Fixed half of a pneumatic slide; 1,500 a year. X runs back from the front face, Y from centre, Z from base.
- Two 25 mm pistons run at Y ±25, Z 16, at up to 10 bar. Lips measure 25.5.
- 27 mm caps: outer faces X 6.5 and 92.5, flanges 8.3 and 4.3 long, 27.8 x 1 snap rings.
- Guide rail, 22 wide, seats at Z 31: M4 at X 8.5, 40, 55, 78; 4 mm dowels at X 17, 88.
- M16x1 stop: Y -40.5, Z 47.5, tip at X 57. Strike pin, 8 mm shank: Y 40.5, Z 47.5, shoulder at X 61.5, facing back. Each takes 2.5 kN.
- The table above clears stop and pin; underside Z 36, tongue to Y ±29, Z 32; top Z 60, roof over the pin's lug Z 57.5.
- Mounting at X 27.5 and 67.5: M8 below, M6 from above, 12 mm sleeves.
- G1/8 air at one side or the rear; 4 mm round switches opposite.
- A 5 mm ball, pressed into the front face at Y -44, Z 10, shuts the lengthwise air drilling there.

Nearly everything here runs along X, so I extrude the section in 6063 with bores, switch slots and two ribs, then saw, machine and anodise it. The ribs are cut back to lugs 18 mm long for the stop and the pin. At a lug's root, 2,500 N × 12.5 mm on 22 × 18 mm gives 26 MPa.

Each port feeds both cylinders through one 6 mm cross drilling. It opens into a gallery of 26 mm with a 30° lead-in, which lips of 25.5 mm pass untouched. A lengthwise drilling brings the front port's air to the rear face, where both circuits have a spare port.

The wall between bore and rail channel is 2.5 mm, and 1.5 mm over the caps' seats: 1 MPa × 13.5 / 1.5 = 9 MPa. Over the snap ring grooves it falls to 1.1 mm, the price of a low body, and needs a pressure test. The grooves' inner flanks slope at 30° to lead the caps' O-rings past.

The part in build123d (millimetres):

```python
"""Body."""

from math import radians, tan
from build123d import *

WIDTH = 104
HEIGHT = 60
HALF = WIDTH / 2
BODY_L, BODY_H = 95, 35
EDGE, MOUTH = 0.5, 0.3  # broken edges; lead-in of holes
CORNER = 1.8  # chamfer along the taller lug's outer upper corner
POINT = 140  # drill point
M4 = (4, 0.7, 3.3)
M8 = (8, 1.25, 6.8)
M16_FINE = (16, 1, 15)
G_EIGHTH = (9.728, 0.907, 8.8)  # G1/8, ISO 228
DOWEL_D = 4
DOWEL_IN = 5
SEAT_D, SEAT_DEEP = 12, 2.6
CHANNEL_Y, CHANNEL_Z = 30, 31
LUG_X, LUG_Z, LUG_ROOT = (57, 75), 59.5, 2
BLOCK_X, BLOCK_Z = (43.5, 61.5), 56.5  # second lug, under the table's roof
BORE_D, BORE_Y, BORE_Z = 25, 25, 16
CAP_SEAT_D, CAP_SEAT_LEAD = 27, 0.5
FRONT_SEAT, REAR_SEAT = 15, 7  # depth of the cap seats
FRONT_CAP_X = 6.5  # outer face of the front caps
REAR_CAP_X = 92.5  # outer face of the rear caps
RING_D = 27.8
RING_T = 1
CAP_PLAY = 0.2  # at a cap's shoulder and in its ring's groove; the air holds cap and ring outward
FRONT_PORT, REAR_PORT = (19, 10), (84.5, 21)  # X, Z
PORT_TAP, PORT_DRILL = 7.4, 10.5
CROSS_D, CROSS_DEEP = 6, 69  # joins both bores
GALLERY_D, GALLERY_PAST, BORE_LEAD = 26, 1, 30  # the drillings open into a gallery that the seals' lips pass untouched; angle of its lead-in
FRONT_GALLERY, REAR_GALLERY = (x + CROSS_D / 2 + GALLERY_PAST for x in (FRONT_PORT[0], BODY_L - REAR_PORT[0]))
RING_LEAD = (RING_D - CAP_SEAT_D) / 2 / tan(radians(BORE_LEAD))  # the inner flank of a snap ring's groove leads the cap's O-ring into its seat
DUCT_Y, DUCT_D, DUCT_REAR_D, DUCT_DEEP = -44, 4.5, 5, 48  # front port to rear face, drilled from both ends
BALL_SEAT_D = 4.9
BALL_SEAT_DEEP = 6
STAKE_L, STAKE_W, STAKE_DEEP = 8, 1, 0.3  # nick across the ball's seat; milled, not struck
SPARE_PORTS = [(-45, 8.5), (0, BORE_Z)]  # Y, Z on the rear face
SPARE_TAP = 9.8
SPARE_DRILL = 12
SLOT_D, SLOT_MOUTH, SLOT_IN, SLOT_Z = 4.2, 3, 2.6, (11, 21)
MOUNT_X, MOUNT_TAP, MOUNT_HEAD, MOUNT_HEAD_DEEP = (27.5, 67.5), 18, 10.5, 7  # M8 from below or M6 from above
CENTRE_SCREW_X = (8.5, 40, 55, 78)
CENTRE_DOWEL_X = (17, 88)
CENTRE_TAP = 9.7
CENTRE_DRILL = 11.5
STOP_Y = 40.5
STOP_Z = 47.5
PIN_D = 8
PIN_REAM = 10
PIN_DRILL = 11
FRONT = (-1, 0, 0)
REAR = (1, 0, 0)
PORT_SIDE = (0, -1, 0)
BASE = (0, 0, -1)
TOP = (0, 0, 1)
SIDES = (-1, 1)
BOTTOM = (Align.CENTER, Align.CENTER, Align.MIN)


def outline(points, plane=Plane.XZ):
    """A closed sketch through these corners."""
    with BuildSketch(plane) as sketch:
        with BuildLine():
            Polyline(*points, close=True)
        make_face()
    return sketch.sketch


def on(way, *points):
    """Places on a face that looks this way."""
    return Locations(*[Plane(p, z_dir=way).location for p in points])


class Bore(BasePartObject):
    """A stepped hole: (diameter, depth) from the face inward, a chamfer at its mouth, and a drill's point or a flat floor."""

    def __init__(self, *steps, mouth=MOUTH, point=False):
        corners, top = [(0, 0), (steps[0][0] / 2 + mouth, 0)], mouth
        for d, depth in steps:
            corners += [(d / 2, -top), (d / 2, -depth)]
            top = depth
        corners.append((0, -top - point * d / 2 / tan(radians(POINT / 2))))
        section = Face(Wire.make_polygon([(r, 0, z) for r, z in dict.fromkeys(corners)]))
        super().__init__(Solid.revolve(section, 360, Axis.Z), mode=Mode.SUBTRACT)


def tapped(thread, tap, drill):
    """Steps of a blind tapped hole."""
    return (thread[0], tap), (thread[2], drill)


def reamed(d, ream, drill):
    """Steps of a blind reamed hole."""
    return (d, ream), (round(d - 0.2, 1), drill)


DOWEL_HOLE, DOWEL_SLIP = (reamed(DOWEL_D + fit, DOWEL_IN + 0.3, DOWEL_IN + 0.9) for fit in (-0.03, 0.02))
PIN_HOLE = reamed(PIN_D, PIN_REAM, PIN_DRILL)


def body_section(stock=0.0):
    """Corners (Y, Z) of the extrusion, with a rib for each lug; stock is left on the base and in the channel."""
    return [(-HALF, EDGE), (-HALF + EDGE + stock, -stock), (HALF - EDGE - stock, -stock), (HALF, EDGE), (HALF, BLOCK_Z), (CHANNEL_Y, BLOCK_Z),
            (CHANNEL_Y, CHANNEL_Z + stock), (-CHANNEL_Y, CHANNEL_Z + stock), (-CHANNEL_Y, LUG_Z), (-HALF + CORNER, LUG_Z), (-HALF, LUG_Z - CORNER)]


def point(place):
    return [round(v, 3) for v in place.position]


with BuildPart() as body:
    extrude(outline(body_section(), Plane.YZ), BODY_L, dir=REAR)
    with BuildSketch(Plane.YZ):  # sensor slots
        with Locations(*[(HALF - SLOT_IN, z) for z in SLOT_Z]):
            Circle(SLOT_D / 2)
            Rectangle(2 * SLOT_IN, SLOT_MOUTH, align=(Align.MIN, Align.CENTER))
    extrude(amount=BODY_L, mode=Mode.SUBTRACT)
    for side, (start, end) in zip(SIDES, (LUG_X, BLOCK_X)):  # each rib is cut back to a lug
        with BuildSketch(Plane.XZ) as relief:
            with Locations((start, BODY_H)):
                Rectangle(BODY_L, HEIGHT, align=(Align.MAX, Align.MIN))
            with Locations((end, BODY_H)):
                Rectangle(BODY_L, HEIGHT, align=(Align.MIN, Align.MIN))
            fillet(relief.vertices(), LUG_ROOT)
        extrude(amount=HALF, dir=(0, side, 0), mode=Mode.SUBTRACT)
    flank = body.faces().sort_by(Axis.Y)[0].edges()
    chamfer([e for e in flank if 1 < e.center().Z < LUG_Z - CORNER - 0.1], EDGE)

    # cylinders: bore, cap seats, galleries, lead-ins and snap ring grooves
    for x, way, seat, gallery, cap in ((0, FRONT, FRONT_SEAT, FRONT_GALLERY, FRONT_CAP_X), (BODY_L, REAR, REAR_SEAT, REAR_GALLERY, BODY_L - REAR_CAP_X)):
        with on(way, *[(x, side * BORE_Y, BORE_Z) for side in SIDES]):
            Bore((CAP_SEAT_D, seat), (GALLERY_D, gallery), (BORE_D, BODY_L), mouth=CAP_SEAT_LEAD)
            with Locations((0, 0, -gallery)):
                Cone(BORE_D / 2, GALLERY_D / 2, (GALLERY_D - BORE_D) / 2 / tan(radians(BORE_LEAD)), align=(Align.CENTER, Align.CENTER, Align.MAX), mode=Mode.SUBTRACT)
            with Locations((0, 0, -cap - CAP_PLAY)):
                Cylinder(RING_D / 2, RING_T + CAP_PLAY, align=BOTTOM, mode=Mode.SUBTRACT)
                Cone(CAP_SEAT_D / 2, RING_D / 2, RING_LEAD, align=(Align.CENTER, Align.CENTER, Align.MAX), mode=Mode.SUBTRACT)

    # air ways
    with on(PORT_SIDE, *[(x, -HALF, z) for x, z in (FRONT_PORT, REAR_PORT)]):
        Bore(*tapped(G_EIGHTH, PORT_TAP, PORT_DRILL), point=True)
        Bore((CROSS_D, CROSS_DEEP), mouth=0, point=True)
    with on(FRONT, (0, DUCT_Y, FRONT_PORT[1])):
        Bore((BALL_SEAT_D, BALL_SEAT_DEEP), (DUCT_D, BODY_L), mouth=0.2)
    with BuildSketch(Plane.YZ):
        with Locations((DUCT_Y, FRONT_PORT[1])):
            SlotOverall(STAKE_L, STAKE_W, rotation=90)
    extrude(amount=STAKE_DEEP, mode=Mode.SUBTRACT)
    with on(REAR, *[(BODY_L, y, z) for y, z in SPARE_PORTS]):
        Bore(*tapped(G_EIGHTH, SPARE_TAP, SPARE_DRILL))
    with on(REAR, (BODY_L, DUCT_Y, FRONT_PORT[1])):
        Bore((DUCT_REAR_D, DUCT_DEEP), mouth=0, point=True)

    # retract stop, and the pin that the extend stop meets
    with on(FRONT, (LUG_X[0], -STOP_Y, STOP_Z)):
        Bore((M16_FINE[0], LUG_X[1] - LUG_X[0]))
    with on(REAR, (LUG_X[1], -STOP_Y, STOP_Z)):
        Bore((M16_FINE[0], 1))
    with on(REAR, (BLOCK_X[1], STOP_Y, STOP_Z)):
        Bore(*PIN_HOLE, point=True)

    # mounting holes, and the centre rail's screws and dowels
    with on(BASE, *[(x, 0, 0) for x in MOUNT_X]):
        Bore((SEAT_D, SEAT_DEEP), *tapped(M8, MOUNT_TAP, CHANNEL_Z))
    with on(TOP, *[(x, 0, CHANNEL_Z) for x in MOUNT_X]):
        Bore((MOUNT_HEAD, MOUNT_HEAD_DEEP))
    with on(TOP, *[(x, 0, CHANNEL_Z) for x in CENTRE_SCREW_X]):
        Bore(*tapped(M4, CENTRE_TAP, CENTRE_DRILL), point=True)
    with on(TOP, *[(x, 0, CHANNEL_Z) for x in CENTRE_DOWEL_X]):
        Bore(*DOWEL_HOLE, point=True)

result = body.part
```
